This skin closes the right flank of a cargo aircraft's cabin from x = 2,900 to 6,600 mm (aft of the nose) and z = 800 to 2,000 mm (above ground), less 1 mm at each seam, on the oval |y/880|ⁿ + |(z − 1,300)/h|ⁿ = 1, with h = 975, n = 2.8 above z = 1,300 and h = 670, n = 4.2 below. Cases 600 mm wide and 900 mm high must pass over a deck at z = 882, between frames with faces at x = 3,593 and 4,330 and under a door hinge at z = 1,928, and a cover with six 4.2 mm tapping screws closes a tether opening at x = 2,965 to 3,075, z = 1,390 to 1,680. Stiffeners behind the skin stand 175 mm apart, from z = 1,000 to 1,700 except between the door's two frames, a landing puts 45 kN of shear into the flank, and 12 are needed a year.

The flank has to be a smooth outer surface and carry shear, with a large hole in it. I use 1.2 mm 5052-H32, laser-cut and stretch-formed in one 3,698 mm length, so there is no seam between the end joints.

The doorway is 723 mm wide, 7 mm inside each frame face, and its top at z = 1,930 leaves 1,048 mm over the deck. It runs out through the lower edge, so no narrow sill strip is left to bend in handling. The upper corners have an 80 mm radius to spread the stress. Only 69 mm of its height remains above, so the frames and the members round the door must carry the shear past it.

Elsewhere 45 kN over 1.2 × 1,200 mm is 31 MPa, and 41 MPa at the tether opening, where 908 mm of the height remains. Flat panels 175 mm wide buckle at about 16 MPa, so the skin will wrinkle in a full-load landing; that needs a test. The tether opening has 12 mm corners and six 3.2 mm pilot holes. A full-length stiffener at z = 1,525 would cross it and leave only about 130 and 150 mm of its 290 mm height clear. So I ask the stiffeners' designer for a shorter one there, 490 mm long, from x = 3,100, 25 mm aft of the opening, to the door's front frame. The skin needs no change for it.

The part in build123d (millimetres):

```python
"""Cabin side right."""

import functools
import math
from build123d import *
from build123d import Shell as Hull

LEFT, RIGHT = SIDES = (-1, 1)
SEAM = 1  # half the gap between two skin panels
SKIN = 1.2
FUSELAGE = [(150, 185, 800, 1110, 915, 2.3, 2.3), (300, 290, 740, 1265, 945, 2.3, 2.6), (600, 440, 680, 1530, 1010, 2.3, 3), (1150, 630, 642, 1880, 1110, 2.4, 3.5),
            (1700, 760, 632, 2105, 1195, 2.6, 3.9), (2250, 845, 630, 2225, 1265, 2.7, 4.1), (2900, 880, 630, 2275, 1300, 2.8, 4.2), (6600, 880, 630, 2275, 1300, 2.8, 4.2),
            (7300, 870, 635, 2240, 1320, 2.8, 4.1), (7700, 850, 670, 2205, 1355, 2.8, 4), (8400, 785, 795, 2140, 1450, 2.8, 3.7), (9700, 615, 1045, 2010, 1630, 2.7, 3.1),
            (10600, 470, 1225, 1895, 1630, 2.6, 2.8), (11250, 345, 1380, 1835, 1630, 2.4, 2.5), (11550, 255, 1470, 1800, 1630, 2.3, 2.3)]
COCKPIT_X = 600
CABIN_X = 2900
BOOM_X = 6600
CONE_X = 9700
BELLY_SEAM = [(COCKPIT_X, 850), (1700, 805), (CABIN_X, 800), (BOOM_X, 800), (7400, 880), (8200, 1110), (9000, 1430), (CONE_X, 1625)]
ROOF_SEAM = [(COCKPIT_X, 1440), (1320, 1860), (2050, 2055), (2450, 2050), (CABIN_X, 2000), (BOOM_X, 2000), (8400, 1950), (CONE_X, 1890)]
DOOR_X = (3600, 4323)
DOOR_Z = (800, 1930)
DOOR_R = 80
HATCH_LAP = 22
HATCH_PILOT = 3.2
HATCH_PITCH = 190
TETHER_HATCHES = [[(x, 1390), (x + 110, 1390), (x + 110, 1680), (x, 1680)] for x in (2965, 7170)]  # the first is in this skin, the second in the next one aft
DOWN = (0, 0, -1)
PITCH = {3: 0.5, 6: 1, 8: 1.25, 10: 1.5, 12: 1.75, 16: 2, 20: 2.5}
FEED_D = 12


def sin(a):
    return math.sin(math.radians(a))


def cos(a):
    return math.cos(math.radians(a))


def between(a, b, steps):
    return [a + (b - a) * k / steps for k in range(steps + 1)]


def faired(rows, x):
    """The columns of rows at x, on a smooth curve that never overshoots them."""
    k = max(0, min(len(rows) - 2, sum(r[0] <= x for r in rows) - 1))
    rate = lambda i, c: (rows[i + 1][c] - rows[i][c]) / (rows[i + 1][0] - rows[i][0])

    def slope(i, c):
        p, q = rate(max(i - 1, 0), c), rate(min(i, len(rows) - 2), c)
        return 2 * p * q / (p + q) if p * q > 0 else 0

    h = rows[k + 1][0] - rows[k][0]
    t = (x - rows[k][0]) / h
    return [(1 + 2 * t) * (1 - t) ** 2 * rows[k][c] + t * (1 - t) ** 2 * h * slope(k, c) + t * t * (3 - 2 * t) * rows[k + 1][c] + t * t * (t - 1) * h * slope(k + 1, c) for c in range(1, len(rows[0]))]


def solve(f, value, a, b):
    """Where f, which only rises or only falls from a to b, has this value."""
    rises = f(b) > f(a)
    for _ in range(36):
        a, b = ((a + b) / 2, b) if (f((a + b) / 2) < value) == rises else (a, (a + b) / 2)
    return (a + b) / 2


def corner(before, at, after):
    """Where a rounded corner's arc begins, passes and ends, and its turn in degrees, left positive."""
    a, p, b = (Vector(*q[:2]) for q in (before, at, after))
    into, out = (p - a).normalized(), (b - p).normalized()
    turn, r = math.atan2(into.cross(out).Z, into.dot(out)), at[2] if len(at) > 2 else 0
    reach = r * abs(math.tan(turn / 2))
    crown = p + (out - into).normalized() * r * (1 / math.cos(turn / 2) - 1) if reach else p
    return p - into * reach, crown, p + out * reach, math.degrees(turn)


def path(corners, closed=False):
    """Lines and arcs through corners."""
    count, ends = len(corners), [Vector(*corners[k][:2]) for k in (0, -1)]
    bends = [corner(corners[k - 1], corners[k], corners[(k + 1) % count]) for k in (range(count) if closed else range(1, count - 1))]
    here, edges = bends[-1][2] if closed else ends[0], []
    for start, crown, end, _ in bends:
        edges += [Edge.make_line(here, start)] if (start - here).length > 1e-4 else []
        edges += [Edge.make_three_point_arc(start, crown, end)] if (end - start).length > 1e-4 else []
        here = end
    return edges if closed else edges + [Edge.make_line(here, ends[1])]


def face_of(edges):
    face = Face(Wire(edges))
    return face if face.normal_at().Z > 0 else -face


def outline(corners):
    return face_of(path(corners, closed=True))


def shifted(corners, d):
    """An open run of corners, moved d to its left."""
    out = []
    for k, p in enumerate(corners):
        ways = [(Vector(*b[:2]) - Vector(*a[:2])).normalized() for a, b in zip(corners[max(k - 1, 0):k + 1], corners[max(k - 1, 0) + 1:k + 2])]
        lefts = [Vector(-w.Y, w.X) for w in ways]
        q = Vector(*p[:2]) + (lefts[0] + lefts[-1]) * (d / (1 + lefts[0].dot(lefts[-1])))
        out.append((q.X, q.Y, p[2] - math.copysign(1, ways[0].cross(ways[-1]).Z) * d) if len(p) > 2 and p[2] else (q.X, q.Y))
    return out


def seen_from_side(shape, y0=-2000, y1=2000):
    """The prism along y of a sketch that is drawn in x and z."""
    return Solid.extrude(Plane.XZ.offset(-y0) * shape, (0, y1 - y0, 0))


def oval(half, high, fullness, angle):
    r = (abs(cos(angle)) ** fullness + abs(sin(angle)) ** fullness) ** (-1 / fullness)
    return half * r * cos(angle), high * r * sin(angle)


def inside(surface, depth):
    """The surface that lies depth under this one."""
    def under(x, u):
        (y, z), (y0, z0), (y1, z1), (ya, za), (yb, zb) = (surface(x + dx, u + du) for dx, du in ((0, 0), (0, -1e-3), (0, 1e-3), (-0.5, 0), (0.5, 0)))
        run = math.hypot(y1 - y0, z1 - z0)
        ny, nz = (z0 - z1) / run, (y1 - y0) / run
        step = depth * math.hypot(1, (yb - ya) * ny + (zb - za) * nz)
        return y + ny * step, z + nz * step
    return under if depth else surface


def curve(point, u0, u1, arcs):
    """A smooth run of edges along point(u)."""
    us, e = between(u0, u1, arcs), (u1 - u0) / arcs / 300
    knots = [(Vector(*point(u)), (Vector(*point(u + e)) - Vector(*point(u - e))) * 50) for u in us]
    return [Edge.make_bezier(a, a + da, b - db, b) for (a, da), (b, db) in zip(knots, knots[1:])]


def lofted(sections, bay=4):
    """A solid through the sections, lofted in bays of a few steps each."""
    if len(sections) <= bay + 1:
        return Solid.make_loft(sections)
    walls = [face for k in range(0, len(sections) - 1, bay) for face in Hull.make_loft(sections[k:k + bay + 1]).faces()]
    return Solid(Hull([Face(sections[0]), *walls, Face(sections[-1])]))


class Shell:
    """A formed skin: the part of a surface between two stations and two rims. rims(x, point) gives the rims' u."""

    def __init__(self, surface, x0, x1, steps, rims, arcs, wall=SKIN):
        self.surface, self.rims, self.arcs, self.wall = surface, rims, arcs, wall
        self.stations = [x0 + (x1 - x0) * (t - 0.07 * sin(360 * t)) for t in between(0, 1, steps)]  # closer at the ends

    def line(self, x, depth):
        surface = inside(self.surface, depth)
        return curve(lambda u: (x, *surface(x, u)), *self.rims(x, lambda u: surface(x, u)), self.arcs)

    def solid(self):
        sections = []
        for x in self.stations:
            outer, inner = self.line(x, 0), self.line(x, self.wall)
            sections.append(Wire([*outer, Edge.make_line(outer[-1] @ 1, inner[-1] @ 1), *inner[::-1], Edge.make_line(inner[0] @ 0, outer[0] @ 0)]))
        return lofted(sections)


@functools.cache
def fuselage_sizes(x):
    return faired(FUSELAGE, x)


def fuselage(x, u):
    half, keel, crown, mid, above, below = fuselage_sizes(x)
    y, z = oval(half, crown - mid, above, u) if sin(u) > 0 else oval(half, mid - keel, below, u)
    return y, mid + z


def at_height(point, z, u0, u1):
    return solve(lambda u: point(u)[1], z, u0, u1)


def belly_rims(x, point):
    u = at_height(point, faired(BELLY_SEAM, x)[0] - SEAM, -90, 20)
    return -180 - u, u


def side_rims(x, point):
    return at_height(point, faired(BELLY_SEAM, x)[0] + SEAM, -90, 20), at_height(point, faired(ROOF_SEAM, x)[0] - SEAM, 0, 90)


CABIN_BELLY, CABIN_SIDE = (Shell(fuselage, CABIN_X + SEAM, BOOM_X - SEAM, 1, rims, arcs) for rims, arcs in ((belly_rims, 40), (side_rims, 40)))


def axes(origin, x, z):
    return Plane(origin, x_dir=x, z_dir=z).location


def rod(at, way, d, length):
    return Solid.make_cylinder(d / 2, length, Plane(at, z_dir=way))


def drilled(holes):
    """Kinds: "tap" is threaded to its depth and drilled 2.5 pitches deeper, "thread" is tapped through, "ream" is reamed through, "dowel" blind and "socket" down to the drill's cone,
    "sink" has a flat floor, "way" is a blind oil way that ends in that cone, "" is plain."""
    solids = []
    for at, way, d, depth, kind in holes:
        solids.append(rod(at, way, d, depth))
        if kind == "tap":
            solids.append(rod(at, way, d - PITCH[d], depth + 2.5 * PITCH[d]))
        if kind in ("socket", "way"):
            tip = d / 4 if kind == "socket" else 0.2
            solids.append(Solid.make_cone(d / 2, tip, (d / 2 - tip) * cos(59) / sin(59), Plane(at, z_dir=way).offset(depth)))
    return solids


def moved(holes, place):
    return [(tuple((place * Pos(*at)).position), tuple(Vector(way).transform(Matrix(place.wrapped.Transformation()), is_direction=True)), *rest) for at, way, *rest in holes]


def on_fuselage(x, u):
    at = lambda dx, du: Vector(x + dx, *fuselage(x + dx, u + du))
    aft = at(1, 0) - at(-1, 0)
    return axes(at(0, 0), aft, (at(0, 0.1) - at(0, -0.1)).cross(aft))


def on_flank(x, z, side=RIGHT):
    return on_fuselage(x, 90 - side * (90 - at_height(lambda u: fuselage(x, u), z, -90, 90)))


def skin_holes(places, d=FEED_D):
    return [hole for at in places for hole in moved([((0, 0, 4), DOWN, d, 8, "")], at)]


def rounded(corners, by, radius):
    """An outline, grown all round."""
    return [(x, y, radius) for x, y in shifted([corners[-1], *corners, corners[0]], -by)[1:-1]]


def screw_places(corners, place):
    """Evenly along the middle of a cover's lap."""
    line = [Vector(x, y) for x, y, _ in rounded(corners, HATCH_LAP / 2, 0)]
    points = [a + (b - a) * t for a, b in zip(line, line[1:] + line[:1]) for t in between(0, 1, math.ceil((b - a).length / HATCH_PITCH))[:-1]]
    return [place(p.X, p.Y) for p in points]


TETHER_SCREWS, TETHER_OPENINGS = [screw_places(corners, on_flank) for corners in TETHER_HATCHES], [rounded(corners, 0, 12) for corners in TETHER_HATCHES]


def tether_hatch(k):
    return [seen_from_side(outline(TETHER_OPENINGS[k])), *drilled(skin_holes(TETHER_SCREWS[k], HATCH_PILOT))]


def doorway(gap=0):
    (x0, x1), top = (DOOR_X[0] + gap, DOOR_X[1] - gap), DOOR_Z[1] - gap
    return seen_from_side(outline([(x0, 0), (x1, 0), (x1, top, DOOR_R - gap), (x0, top, DOOR_R - gap)]))


shell = CABIN_SIDE
cuts = [[doorway(), *tether_hatch(0)]]

with BuildPart() as piece:
    add(shell.solid(), clean=False)
    for cut in cuts:
        add(cut, mode=Mode.SUBTRACT, clean=False)

result = piece.part
```
